Inside a 32 A five-pole outlet to IEC 60309-2, this insert guides the plug, keeps five contact sleeves in place and insulates them; 12,000 a year are needed. Measured from the housing's floor on the outlet's axis, the mouth is at 50 mm and the housing's bore there is 78.6 mm, with a 2 × 1.2 mm key at twelve o'clock and four inward bulges of about 7 mm radius centred 30 mm across and 30 mm up or down; radial partitions reach 24.8 mm out and a central screw post 7 mm across ends at 46.2 mm. The plug brings a shroud of 63.4 mm outside and 55.6 mm inside, 45 mm long, with a 6 mm key at six o'clock, and pins on a 30.3 mm circle, earth (8 mm) at six o'clock and four live (6 mm) at 72° steps, into sleeves of 10.5 and 8.5 mm that end at 46.5 and 41.5 mm; allow a pull of 275 N.

Insulation, thin walls and many guides in one piece point to injection moulding in flame-retardant PA6.

The section is a deep ring-shaped trough. Between radii of 27.0 and 32.1 mm it takes the plug's shroud with 0.8 mm room inside and 0.4 mm outside. Its 2 mm floor stands on the housing's floor, so a push on the carrier goes into the housing and not into its screw; the shroud ends 3 mm above it. A 7 mm slot through the outer collar admits the plug's key.

Each pin enters through a hole 0.6 mm larger than itself, with a bevelled mouth. Below it a 2.5 mm long guide centres the sleeve with 0.2 mm a side. The sleeve is wider than the entry, so it can't follow the pin out.

One countersunk 2.9 mm screw in the middle holds the carrier. With 9.7 mm of thread in the post, 275 N gives 275 / (π × 2.9 × 9.7) = 3 MPa in shear. Notches in the brim fit the housing's key and bulges and fix the angle.

The part in build123d (millimetres):

```python
"""Carrier 32A 5P; z = 0 lies 5 mm below the housing's floor, and z runs out toward the mouth."""

from dataclasses import dataclass
from math import cos, hypot, radians, sin, tan
from build123d import *

SEAL_SEAT = 1.7
DRAFT = 0.5
SLOPE = tan(radians(DRAFT))
PLAY = 0.2  # a side, between mouldings
FLANGE_T = 5
BARREL_WALL = 2.2
CARRIER_WALL, CARRIER_FACE, CARRIER_SUNK, CARRIER_KEY = 2, 3.3, 0.5, (2, 1.2)
CARRIER_SCREW_HEAD = 5.5
PILOT_WELL = (7, 32)  # room for the 6 mm pilot pin of a 63 A plug (IEC 60309-2)
GUIDE_WALL, GUIDE_L, ENTRY_PLAY, ENTRY_LEAD = 1, 2.5, 0.3, 0.8
KEYWAY_W = 7
SHROUD_PLAY = 0.4
INSERT_PLAY = 0.8
SLEEVE_WALL = 1.25
LIVE_SUNK, EARTH_SUNK = 8.5, 3.5  # the earth sleeve meets its pin first
LID_T = 2.5
HINGE_OUT = 8.5
HINGE_BACK = 22


@dataclass(frozen=True)
class Contact:
    """Sizes that go with a rated current."""
    amps: int
    pin: float
    length: float
    terminal: float
    collar: float
    bore: float
    tail: float
    screw: int
    screw_l: int
    screws_at: tuple
    section: float

    @property
    def bore_l(self):
        return self.screws_at[-1] + self.screw / 2 + 5

    def pin_d(self, earth):
        return self.pin + 2 * earth


@dataclass(frozen=True)
class Connector:
    """One size of outlet or inlet; shroud, pin circle and key to IEC 60309-2."""
    contact: Contact
    poles: int
    shroud: float
    shroud_in: float
    circle: float
    flange: tuple
    holes: tuple
    screw: int
    barrel: float
    mouth: float
    boss: float
    cutout: float
    post: float = 7
    post_at: float = 0
    turn: float = 26
    pilot_well: bool = False

    @property
    def name(self):
        return f"{self.contact.amps}A {self.poles}P"

    @property
    def angles(self):
        """Earth at six o'clock, then the phases and neutral, clockwise."""
        return [-90 - k * 360 / self.poles for k in range(self.poles)]

    @property
    def pins(self):
        return [polar(self.circle / 2, a) for a in self.angles]

    @property
    def posts(self):
        """Screws that close the connector: one between each two contacts, or one in the middle."""
        return [polar(self.post_at, a + 180) for a in self.angles] if self.post_at else [(0, 0)]

    @property
    def fixings(self):
        return [(i * self.holes[0] / 2, j * self.holes[1] / 2) for i in (-1, 1) for j in (-1, 1)]

    @property
    def hinge(self):
        return self.barrel + HINGE_OUT, self.mouth - HINGE_BACK

    @property
    def face(self):
        return self.mouth - CARRIER_SUNK

    @property
    def screw_seat(self):
        """The carrier's screws lie flush in its face, or in the floor of the pilot pin's well."""
        return self.face - PILOT_WELL[1] * self.pilot_well

    @property
    def groove(self):
        """Inner and outer radius of the groove for the plug's shroud, at its floor."""
        return self.shroud_in / 2 - INSERT_PLAY, self.shroud / 2 + SHROUD_PLAY

    @property
    def plate(self):
        """Underside and top of the shut lid's plate."""
        return self.mouth + SEAL_SEAT, self.mouth + SEAL_SEAT + LID_T


A32 = Contact(32, pin=6, length=45, terminal=10.5, collar=12, bore=4.5, tail=22, screw=4, screw_l=5, screws_at=(6,), section=6)
CEE32_5 = Connector(A32, 5, 63.4, 55.6, 30.3, flange=(75, 75), holes=(60, 60), screw=4, barrel=41.5, mouth=55, boss=61, cutout=56)
CLEAR = {2.9: 3.2, 4: 4.5, 5: 5.5, 6: 6.6}


def polar(r, angle):
    return r * cos(radians(angle)), r * sin(radians(angle))


def outline(plane, *points):
    """A closed outline of straight lines on a plane."""
    with BuildSketch(plane) as sketch:
        with BuildLine():
            Polyline(*points, close=True)
        make_face()
    return sketch.sketch


def level(z):
    return Plane.XY.offset(z)


DOWN = (Align.CENTER, Align.CENTER, Align.MAX)


def flute_r(c):
    """Radius of the flutes that let a flange screw's head pass the barrel."""
    return c.screw + 0.4


def is_fluted(c):
    return hypot(*c.holes) / 2 - flute_r(c) < c.barrel


def peg(d, tip, root):
    """A round boss or cored hole along z: d across at the height tip, and wider by the draft toward the height root."""
    with BuildPart() as part:
        revolve(outline(Plane.XZ, (0, root), (d / 2 + abs(tip - root) * SLOPE, root), (d / 2, tip), (0, tip)), Axis.Z)
    return part.part


def pilot_tube(c, play=0):
    """The outside of the pilot pin's well, under the carrier's face."""
    return peg(PILOT_WELL[0] + 2 * (CARRIER_WALL + play), c.screw_seat - CARRIER_FACE, c.face - CARRIER_FACE)


def sleeve_top(c, earth):
    return c.mouth - (EARTH_SUNK if earth else LIVE_SUNK)


def keyway(c):
    """The room for the plug's key, through the carrier's collar."""
    deep = c.face - FLANGE_T - CARRIER_WALL
    with BuildPart() as part:
        with BuildSketch(level(c.face)):
            with Locations((0, -sum(c.groove) / 2)):
                Rectangle(KEYWAY_W + 2 * deep * SLOPE, c.barrel - c.groove[0], align=(Align.CENTER, Align.MAX))
        extrude(amount=-deep, taper=DRAFT)
    return part.part


c = CEE32_5

(insert, bore), top, w = c.groove, c.face, CARRIER_WALL
floor, deck, brim = FLANGE_T + w, top - CARRIER_FACE, c.barrel - BARREL_WALL - PLAY
lean = (top - floor) * SLOPE
with BuildPart() as part:
    revolve(outline(Plane.XZ, (0, deck), (insert - w - lean, deck), (insert - w, FLANGE_T), (bore + w, FLANGE_T), (bore + w + lean, top - w),
                    (brim, top - w), (brim, top), (bore + lean, top), (bore, floor), (insert, floor), (insert - lean, top - 1),
                    (insert - lean - 1, top), (0, top)), Axis.Z)
    # Each pin's entry ends in a guide that centres its sleeve and keeps it in
    for k, (x, y) in enumerate(c.pins):
        pin, seat = c.contact.pin_d(k == 0), sleeve_top(c, k == 0) + PLAY
        guide = pin + 2 * (SLEEVE_WALL + PLAY)
        with Locations((x, y)):
            add(peg(guide + 2 * GUIDE_WALL, seat - GUIDE_L, deck))
        with Locations((x, y, seat)):
            Cylinder(guide / 2, GUIDE_L, align=DOWN, mode=Mode.SUBTRACT)
        with Locations((x, y, top)):
            CounterSinkHole(pin / 2 + ENTRY_PLAY, pin / 2 + ENTRY_PLAY + ENTRY_LEAD, top - seat, 90)
    if c.pilot_well:
        add(pilot_tube(c))
        add(peg(PILOT_WELL[0], c.screw_seat, top), mode=Mode.SUBTRACT)
        with Locations((0, 0, top)):
            Cone(PILOT_WELL[0] / 2, PILOT_WELL[0] / 2 + ENTRY_LEAD, ENTRY_LEAD, align=DOWN, mode=Mode.SUBTRACT)
    with Locations(*[(x, y, c.screw_seat) for x, y in c.posts]):
        CounterSinkHole(CLEAR[2.9] / 2, CARRIER_SCREW_HEAD / 2, CARRIER_FACE, 90)
    add(keyway(c), mode=Mode.SUBTRACT)
    # Notches in the brim for the housing's key and flutes
    with BuildSketch(level(top)):
        with Locations((0, c.barrel - BARREL_WALL)):
            Rectangle(CARRIER_KEY[0] + PLAY, 2 * (CARRIER_KEY[1] + PLAY))
        if is_fluted(c):
            with Locations(*c.fixings):
                Circle(flute_r(c) + BARREL_WALL + lean + 2 * PLAY)
    extrude(amount=-w, mode=Mode.SUBTRACT)

result = part.part
```
